Hall staff must be able to read the identity and load data of a satellite's ground adapter while standing beside it. The plate for this goes on the outside of a white painted drum of 480 mm radius. There the drum is free for 116 mm between two flanges. Upright ribs 8 mm thick stand either side, 22.5 degrees apart. The plate carries no load, but hands and cleaning cloths pass over it. One is needed a year, and the drum must not be drilled.

The drum is curved and may not be drilled, so the plate has to lie close enough to be glued. A flat plate 96 mm wide would stand off the drum by 96² / (8 x 480) = 2.4 mm at its ends. I therefore roll it to 480 mm radius, and the adhesive film stays thin all over.

It is 1 mm 5052-H32 sheet, which rolls easily by hand at this size. The plate is 96 mm round the arc and 60 mm high. The ribs leave about 180 mm, so there are some 40 mm free at each side for fingers while it is pressed on.

Tumbling takes the sharpness off the edges that cloths catch. Black anodising gives contrast with the white drum, and lettering can be marked through it to bright metal.

CAD program (CadQuery, mm):

```python
"""Data plate. Rolled to the drum; it starts at +x."""

import math
import cadquery as cq

DRUM_R = 480
DATA_PLATE_W = 96
DATA_PLATE_H = 60


data = (
    cq.Workplane("XZ")
    .moveTo(DRUM_R, 0)
    .rect(1, DATA_PLATE_H, centered=False)
    .revolve(math.degrees(DATA_PLATE_W / DRUM_R), (0, 0, 0), (0, 1, 0))
)

result = data
```
